- Cross frame of a small unmanned aircraft, where the front and rear body shells meet and the landing gear enters. Heights are from the ground, widths from the centreline.
- Outside skin here: 184 mm half width at height 600, belly at 343. The rear shell, 1.25 mm thick, is bonded round the frame's edge. The flat wing passes over at 828.
- A lighter frame is bonded to its front face.
- Gear plate, 9 mm thick: its undersides slope down at 36° each way from a ridge at height 444. Its tabs reach from 36 to 88 mm down each slope and enter from behind.
- Two 10 mm square tubes end here at ±22, height 770.
- Tail leads pass at height 690 to 710, within ±55.
- One wheel may land alone with 600 N, 450 mm off centre. Half goes into this frame.
- Five a year.

The gear sets the thickness. Half of 600 N at 450 mm is 135 N·m, which puts about 1.4 kN on the worse slot. Over 52 × 6 mm that is under 5 MPa, so 6 mm plywood will do, and its edge gives the shell a broad glue face.

Laser cutting makes the outline, slots and holes in one pass without tools. Slots and tube holes have 0.1 mm of play on each side for epoxy.

I open the middle for the leads and to save mass, from height 450 to 718. About 19 mm of wood stays between that opening and the gear slots, and a rim of some 23 mm at the widest point. Two smaller windows above leave a post 80 mm wide, which holds both square tubes. The top is cut straight at 827, 1 mm under the wing.

CAD program (build123d, mm):

```python
"""Joint frame, drawn lying flat: X runs across from the centreline, Y up from the ground, Z aft from the front face."""

import math
from bisect import bisect
from build123d import *

LEFT, RIGHT = SIDES = (-1, 1)
SEAM = 0.09  # each skin stands back from a joint by half a glue line
BOND = 0.15  # glue line round frames, ribs and spigots, and the play on each side in a printed socket
PLY, RIB, BEAM = 4, 3, 6
TAPE_W, TAPE_T = 25, 0.3  # glass tape in epoxy, lapping both skins behind a seam
CLEAR = {3: 3.4, 4: 4.5, 5: 5.5, 6: 6.6}
HULL = [(24, 31, 400, 458, 430, 2, 2), (60, 60, 373, 482, 430, 2.1, 2.1), (150, 106, 333, 532, 432, 2.2, 2.2),
        (290, 150, 302, 612, 440, 2.3, 2.4), (460, 184, 281, 700, 455, 2.4, 2.5), (750, 207, 270, 802, 490, 2.7, 2.6),
        (950, 210, 279, 843, 520, 3, 2.6), (1150, 206, 297, 850, 550, 3.2, 2.6), (1415, 190, 332, 839, 590, 3.2, 2.6),
        (1665, 164, 385, 826, 630, 3, 2.5), (1910, 132, 448, 825, 665, 2.8, 2.4), (2140, 100, 525, 824, 695, 2.6, 2.3),
        (2366, 72, 601, 823, 725, 2.5, 2.2), (2500, 58, 642, 823, 745, 2.4, 2.2), (2650, 42, 686, 824, 765, 2.3, 2.1),
        (2770, 22, 724, 825, 780, 2.2, 2), (2834, 5, 750, 823, 788, 2, 2)]
CABIN_WALL = 1.5
AFT_WALL = 1.25
HULL_DRAFT = 3  # at keel and crown
NOSE_X = 24
JOINT_X = 1478
CONE_X = 2502
WINDSCREEN = [(0, 431), (140, 413, 900), (480, 378, 1500), (736, 374, 120), (756, 570, 600), (760, 900), (0, 900)]
CAP_FLANGE = 14
TONGUE = (34, 24, 12, 5)
NOSE_FRAME = 304
JOINT_FRAME = JOINT_X
GEAR_FRAME = 1556
TAIL_FRAME = CONE_X - PLY
STRINGER = 10
STRINGER_Y = 22
STRINGER_Z = 770
BEAM_Z = 735
FIT = 0.1  # on each side of a tab or tube in its slot
WING_Z = 828
WING_LE = 1000
CENTRE = [(0, 24, 868, 1700), (110, 25, 866, 1640), (200, 31, 858, 1470), (330, 39, 851, 1378), (480, 42, 848, 1355), (530, 42, 848, 1355)]  # y, camber, height at the rear spar, trailing edge
LEG_T = 8
LEG_SLOPE = 36
LEG_KNEE = (430, 127)
GEAR_PLATE_T = 9
GEAR_PLATE_END = 88
GEAR_TAB = 36


def sin(a):
    return math.sin(math.radians(a))


def cos(a):
    return math.cos(math.radians(a))


def tan(a):
    return math.tan(math.radians(a))


def steps(a, b, count, power=1):
    return [a + (b - a) * (k / (count - 1)) ** power for k in range(count)]


def outline(*corners):
    """A face within corners (x, y) or (x, y, radius)."""
    points, runs, edges = [Vector(c[0], c[1]) for c in corners], [], []
    for k, (p, c) in enumerate(zip(points, corners)):
        a, b = (points[k - 1] - p).normalized(), (points[(k + 1) % len(points)] - p).normalized()
        r, half = c[2] if len(c) > 2 else 0, a.get_angle(b) / 2
        runs.append((p + a * (r / tan(half)), p + (a + b).normalized() * (r / sin(half) - r), p + b * (r / tan(half))) if r else (p,))
    for run, after in zip(runs, runs[1:] + runs[:1]):
        if len(run) > 1:
            edges.append(Edge.make_three_point_arc(*run))
        if (after[0] - run[-1]).length > 1e-4:
            edges.append(Edge.make_line(run[-1], after[0]))
    return Face(Wire(edges))


def panel(x0, x1, y0, y1, r=0):
    return outline((x0, y0, r), (x1, y0, r), (x1, y1, r), (x0, y1, r))


def curve(points, along=None):
    return Edge.make_spline([Vector(p) for p in points], parameters=along or list(range(len(points))))


def ring(*runs):
    """A closed wire: a curve through each run of points, and straight lines between them."""
    edges = []
    for run, after in zip(runs, runs[1:] + runs[:1]):
        if len(run) > 1:
            edges.append(curve(run))
        if (Vector(run[-1]) - Vector(after[0])).length > 1e-6:
            edges.append(Edge.make_line(run[-1], after[0]))
    return Wire(edges)


def row_at(rows, u):
    """The sizes at u, on smooth curves through the rows that never overshoot them."""
    def rate(i, c):
        return (rows[i + 1][c] - rows[i][c]) / (rows[i + 1][0] - rows[i][0])

    def slope(i, c):
        p, q = rate(max(i - 1, 0), c), rate(min(i, len(rows) - 2), c)
        return 2 * p * q / (p + q) if p * q > 0 else 0

    k = min(max(bisect([r[0] for r in rows], u) - 1, 0), len(rows) - 2)
    h = rows[k + 1][0] - rows[k][0]
    t = (u - rows[k][0]) / h
    return [(1 + 2 * t) * (1 - t) ** 2 * rows[k][c] + t * (1 - t) ** 2 * h * slope(k, c) + t * t * (3 - 2 * t) * rows[k + 1][c] + t * t * (t - 1) * h * slope(k + 1, c)
            for c in range(1, len(rows[0]))]


def drill(places, d):
    """Round holes in the sketch at hand."""
    with Locations(*places):
        Circle(d / 2, mode=Mode.SUBTRACT)


def cut(*shapes):
    add(list(shapes), mode=Mode.SUBTRACT)


AROUND = steps(0, 180, 29)  # from the crown down to the keel


def hull_wall(x):
    return CABIN_WALL if x < JOINT_X else AFT_WALL


def hull_skin(x, a):
    half, keel, crown, mid, above, below = row_at(HULL, x)
    n, height = (above, crown - mid) if cos(a) > 0 else (below, mid - keel)
    r = (abs(cos(a)) ** n + abs(sin(a)) ** n) ** (-1 / n)
    out = half * r * sin(a)
    return Vector(x, -out, mid + (height - out * tan(HULL_DRAFT)) * r * cos(a))


def hull_normal(x, a):
    return (hull_skin(x, a + 0.05) - hull_skin(x, a - 0.05)).cross(hull_skin(x + 0.5, a) - hull_skin(x - 0.5, a)).normalized()


def hull_point(x, a, depth=0):
    """A point of the left side, depth under the skin."""
    n = hull_normal(x, a)
    p = hull_skin(x, a) - Vector(0, n.Y, n.Z) * (depth / (n.Y ** 2 + n.Z ** 2))
    return Vector(x, 0, p.Z) if a in (0, 180) else p


CROWN, KEEL = 0, 180
TONGUE_X = NOSE_X + CAP_FLANGE + 2
HULL_TAPES = {"Windscreen tape": (CROWN, TONGUE_X + TONGUE[0] + 1, WINDSCREEN[-2][0] - 4), "Cabin crown tape": (CROWN, WINDSCREEN[-2][0] + 2, WING_LE - 40),
              "Cabin keel tape": (KEEL, NOSE_FRAME + PLY + 1, JOINT_X - PLY - 1), "Tail crown tape": (CROWN, CENTRE[0][3] - 20, TAIL_FRAME - 1), "Tail keel tape": (KEEL, GEAR_FRAME + BEAM + 1, TAIL_FRAME - 1)}


def beside_seam(x, seam, y, depth):
    """The point of the left side that lies y from the crown's or keel's seam, depth under the skin."""
    near, far = seam, 90
    for _ in range(24 if y else 0):
        a = (near + far) / 2
        near, far = (a, far) if -hull_point(x, a, depth).Y < y else (near, a)
    return hull_point(x, near, depth)


GEAR_RIDGE = LEG_KNEE[1] + LEG_KNEE[0] * tan(LEG_SLOPE) + LEG_T / 2 / cos(LEG_SLOPE)  # where the legs' upper faces meet
WEB_Z = BEAM_Z - RIB


def square_holes(y, z, size, play=FIT):
    return [Pos(s * y, z) * panel(-size / 2 - play, size / 2 + play, -size / 2 - play, size / 2 + play) for s in SIDES]


def stringer_holes(play=FIT):
    return square_holes(STRINGER_Y, STRINGER_Z, STRINGER, play)


def gear_slots():
    return [Pos(0, GEAR_RIDGE) * Rot(0, 0, -s * LEG_SLOPE) * panel(*sorted((s * (GEAR_TAB - FIT), s * (GEAR_PLATE_END + FIT))), -FIT, GEAR_PLATE_T + FIT) for s in SIDES]


def window(*half):
    """A lightening hole, from the corners of its right half."""
    return outline(*half, *[(-y, z, r) for y, z, r in half[::-1] if y])


def tape_flats(x, t):
    """A frame stands back where a seam's tape passes it."""
    def edge(seam):
        return [beside_seam(u, seam, TAPE_W / 2, hull_wall(x) + TAPE_T + 2 * BOND).Z for u in (x, x + t)]

    seams = [seam for seam, x0, x1 in HULL_TAPES.values() if x0 < x < x1]
    return [panel(-100, 100, *((min(edge(seam)), 900) if seam == CROWN else (0, max(edge(seam))))) for seam in seams]


def stringer_windows(z, y):
    return [outline((s * 40, z, 12), (s * y, z, 12), (s * y, 803, 20), (s * 40, 810, 12)) for s in SIDES]


def cabin_door():
    return [window((125, 450, 40), (162, 580, 150), (150, 718, 40)), *stringer_windows(WEB_Z - SEAM, 86)]


x = JOINT_FRAME
openings = [*cabin_door(), *stringer_holes(), *gear_slots()]
holes = ()
t = BEAM

half = []
for a in AROUND:
    p, q = (hull_point(u, a, hull_wall(x) + BOND) for u in (x, x + t))
    p = q if Vector(0, q.Y - p.Y, q.Z - p.Z).dot(hull_normal(x, a)) < 0 else p
    half.append((p.Y, p.Z))
with BuildPart() as plate:
    with BuildSketch():
        add(Face(ring(half, [(-y, z) for y, z in half[::-1]])))
        cut(panel(-300, 300, WING_Z - 1, 900), *tape_flats(x, t), *openings)
        if holes:
            drill(holes, CLEAR[4])
    extrude(amount=t)

result = plate.part
```
